Please design the push rod between a servo crank and the knee lever of a walking robot. Each robot has four, two for each hand, and we build five robots a year. One part for both hands would be welcome.

The two pins are parallel, 126.67 mm apart. The rod runs beside the crank and the lever, in a space 11 mm thick. Each pin ends in a metal bush with a body 8.9 mm in diameter and 11 long, which passes right through the rod and has a 12 mm flange on the far side. The bushes are bonded in.

Over the middle of the rod, fixed parts of the hip come to within about 1 mm of the straight line between the pins, always on the rear side. In front there is free space.

The rod pushes and pulls with up to 180 N. Dry indoor use, with shocks when the robot falls.

A straight rod would strike the hip, so this one is bowed 10 mm forward. The full bow is reached 19 mm from each pin by short hooks. The bar is 11 mm wide, so its rear edge runs 4.5 mm ahead of the pin line and clears the fixed parts.

The bow costs bending: 180 N × 10 mm = 1.8 N m. On an 11 × 11 mm bar with 1 mm chamfers that gives about 10 MPa with the direct load, taken as solid, which is modest for ABS loaded along its beads.

The eyes are 16 mm across, which leaves 3.5 mm round each 9 mm seat. The seats are reamed, because the bushes set the pin spacing.

Both ends are alike, so the rod turned end for end fits the other hand. It prints flat, without support.

The model, in OpenSCAD:

```openscad
/* Coupler. Bowed forward round the fixed parts of the hip. It holds the bushes of both its pins; turned end for end, it fits the other hand.
The z axis is one pin's axis, and x points forward. The rod lies from z = -19, where the bushes' flanges sit, to z = -8. */

$fn = 96;

COUPLER = 126.67;
LEAD_IN = 0.3;
WASHER_T = 1;
BUSH_SEAT = 9;
LINK_EDGE = 1;
COUPLER_T = 11;
COUPLER_W = 11;
COUPLER_BOW = 10;
COUPLER_HOOK = 14;
COUPLER_EYE = 8;
SHANK_T = 14;
EYE_IN = -SHANK_T / 2;
COUPLER_IN = EYE_IN - WASHER_T - COUPLER_T;

BEND_R = 16;
BEND = atan2(COUPLER_BOW, COUPLER_HOOK);
BEND_X = COUPLER_BOW - BEND_R;
BEND_Y = COUPLER_HOOK + BEND_R * tan(BEND / 2);
STEPS = 16;
eps = 0.01;

function polar(r, a) = [r * cos(a), r * sin(a)];

// One side of the rod, from pin to pin, at a distance w forward of its centre line.
function side(w) = concat(
    [polar(w, -BEND)],
    [for (i = [0:STEPS]) [BEND_X, BEND_Y] + polar(BEND_R + w, -BEND * (1 - i / STEPS))],
    [for (i = [0:STEPS]) [BEND_X, COUPLER - BEND_Y] + polar(BEND_R + w, BEND * i / STEPS)],
    [[0, COUPLER] + polar(w, BEND)]
);

function outline(w) =
    let (back = side(-w))
    concat(side(w), [for (i = [len(back) - 1:-1:0]) back[i]]);

// The bowed rod, with its long edges chamfered.
module bowed_rod() {
    w = COUPLER_W / 2;
    n = len(outline(w));
    layers = [
        [0, w - LINK_EDGE],
        [LINK_EDGE, w],
        [COUPLER_T - LINK_EDGE, w],
        [COUPLER_T, w - LINK_EDGE]
    ];
    polyhedron(
        points = [for (l = layers) for (q = outline(l[1])) [q[0], q[1], l[0]]],
        faces = concat(
            [[for (i = [0:n - 1]) i]],
            [for (k = [0:2]) for (i = [0:n - 1])
                let (j = (i + 1) % n)
                [k * n + i, (k + 1) * n + i, (k + 1) * n + j, k * n + j]],
            [[for (i = [n - 1:-1:0]) 3 * n + i]]
        ),
        convexity = 4
    );
}

module eye() {
    hull() {
        cylinder(r = COUPLER_EYE - LINK_EDGE, h = COUPLER_T);
        translate([0, 0, LINK_EDGE])
            cylinder(r = COUPLER_EYE, h = COUPLER_T - 2 * LINK_EDGE);
    }
}

// A bore with a lead-in chamfer at its mouth.
module led_bore(d, depth) {
    translate([0, 0, -eps]) {
        cylinder(d = d, h = depth + 2 * eps);
        cylinder(r1 = d / 2 + LEAD_IN + eps, r2 = d / 2 - LEAD_IN, h = 2 * LEAD_IN + eps);
    }
}

translate([0, 0, COUPLER_IN])
    difference() {
        union() {
            bowed_rod();
            for (y = [0, COUPLER])
                translate([0, y, 0])
                    eye();
        }
        for (y = [0, COUPLER])
            translate([0, y, 0])
                led_bore(BUSH_SEAT, COUPLER_T);
    }
```
